A freestyle quadcopter carries its battery on the roof of its body. This part is that roof.

Datum: frame centre, x to the left, y to the tail, mm.
- It rests on M3 standoffs at (±12.5, -71), (±15, -29.5), (±15, 26.5) and (±12.5, 73).
- Propellers turn at its level, within 63.5 of (±81.8, ±67.4).
- A tilting lens ring 18 wide rises through its level from y = -56 forward.
- Two camera plates, 1.5 thick, locate in it by tabs 6 long at (±11.75, -39.5), without play lengthwise.
- Two 16 wide battery straps loop round it, at y = 2 and 38. The rear one must not creep toward the propellers, and neither may chafe.
- The battery presses with 24 N at full thrust.
- Quantity: 9 a year, as light as possible.

The roof must be narrow, light and stiff enough for 24 N. I use 2 mm phenolic laminate, routed. With all 24 N in the middle of the 56 mm between standoffs, the two rails beside the windows see 24 × 56 / 4 / 14 = 24 MPa, which the laminate bears.

It is 37 mm wide at most and narrows toward both ends, which leaves 2 mm to the rear blade tips. The nose is open over 18.8 mm, so the lens ring passes with 0.4 mm a side. This leaves two horns for the front screws, with only 1.5 mm of laminate inside each hole; they are the weak place.

The rear strap lies in notches 16.8 mm long, whose shoulders stop it from creeping. All outer edges have a 0.5 mm chamfer against chafing. Five windows save mass, and round-ended slots of 1.7 x 6.9 mm bear on the tabs' corners.

The model, in FreeCAD:

```python
"""Top plate."""

import FreeCAD as App
import Part
from FreeCAD import Vector
from math import sin, tan

PLATE_T = 2
M3_CLEAR = 3.2
PLATE_CHAMFER = 0.5
STANDOFFS = [(12.5, -71), (15, -29.5), (15, 26.5), (12.5, 73)]  # left side, nose to tail
STRAP_NOTCH_X, STRAP_NOTCH_Y = 15.2, (29.7, 46.5)  # its shoulder keeps the rear strap out of the rear propellers
TOP_HALF = [(0, -53, 0), (9.4, -53, 4), (9.4, -74.6, 2.6), (15.9, -74.6, 3.2), (15.9, -62, 20), (18.6, -36, 30), (18.6, -24, 20), (17.5, -2, 40), (18.6, 24, 20),
            (18.6, STRAP_NOTCH_Y[0], 1.8), (STRAP_NOTCH_X, STRAP_NOTCH_Y[0], 1.3), (STRAP_NOTCH_X, STRAP_NOTCH_Y[1], 1.3), (17.8, STRAP_NOTCH_Y[1], 1), (16.2, 60, 40),
            (16.2, 76.7, 3.4), (7, 76.7, 4), (4, 74.5, 4), (0, 74.5, 0)]
TOP_WINDOWS = [(0, -40, 12, 14), (0, -9, 14, 20), (0, 19, 14, 22), (0, 42, 12, 14), (0, 62, 12, 14)]
WINDOW_R = 2.5
BAY_W, CAMERA_PLATE_T = 22, 1.5
UPPER_TABS = (-39.5,)
TAB_SLOT_W, TAB_SLOT_L = 1.7, 6.9  # the round ends bear on the corners of the tab


def rounded(corners):
    """The face inside a list of corners, each rounded by its radius."""
    ends = []
    for before, (x, y, r), after in zip(corners[-1:] + corners[:-1], corners, corners[1:] + corners[:1]):
        p = Vector(x, y, 0)
        a = (Vector(before[0], before[1], 0) - p).normalize()
        b = (Vector(after[0], after[1], 0) - p).normalize()
        half = a.getAngle(b) / 2
        ends.append((p + a * (r / tan(half)), p + (a + b).normalize() * (r / sin(half) - r), p + b * (r / tan(half))))
    edges = []
    for (start, middle, end), following in zip(ends, ends[1:] + ends[:1]):
        edges.append(Part.Arc(start, middle, end).toShape())
        edges.append(Part.LineSegment(end, following[0]).toShape())
    return Part.Face(Part.Wire(edges))


def both_sides(half):
    """A whole outline from its left half, which starts and ends on the middle line."""
    whole = half + [(-x, y, r) for x, y, r in half[-2:0:-1]]
    return [c for c in whole if c[0] or c[2]]


def mirrored(points):
    return [(side * x, y) for x, y in points for side in (1, -1)]


def flat_rims(part):
    """The outer edges of a plate's lower and upper face."""
    return [e for e in part.Edges if e.BoundBox.ZLength < PLATE_T / 2]


def slot(x, y):
    """The face of a round-ended slot along y."""
    r, h = TAB_SLOT_W / 2, (TAB_SLOT_L - TAB_SLOT_W) / 2
    a, b = Vector(x + r, y - h, 0), Vector(x + r, y + h, 0)
    c, d = Vector(x - r, y + h, 0), Vector(x - r, y - h, 0)
    return Part.Face(Part.Wire([
        Part.LineSegment(a, b).toShape(),
        Part.Arc(b, Vector(x, y + h + r, 0), c).toShape(),
        Part.LineSegment(c, d).toShape(),
        Part.Arc(d, Vector(x, y - h - r, 0), a).toShape(),
    ]))


CAMERA_PLATE_X = (BAY_W + CAMERA_PLATE_T) / 2


def cut_outs(windows, tabs):
    """A plate's lightening windows, and its slots for the camera plates' tabs."""
    holes = []
    for x, y, width, length in windows:
        w, h = width / 2, length / 2
        holes.append(rounded([(x - w, y - h, WINDOW_R), (x + w, y - h, WINDOW_R),
                              (x + w, y + h, WINDOW_R), (x - w, y + h, WINDOW_R)]))
    for x, y in mirrored([(CAMERA_PLATE_X, y) for y in tabs]):
        holes.append(slot(x, y))
    return holes


plate = rounded(both_sides(TOP_HALF)).extrude(Vector(0, 0, PLATE_T))
plate = plate.makeChamfer(PLATE_CHAMFER, flat_rims(plate))
tools = [face.extrude(Vector(0, 0, PLATE_T)) for face in cut_outs(TOP_WINDOWS, UPPER_TABS)]
tools += [Part.makeCylinder(M3_CLEAR / 2, PLATE_T, Vector(x, y, 0)) for x, y in mirrored(STANDOFFS)]

result = plate.cut(tools)
Part.show(result)
```
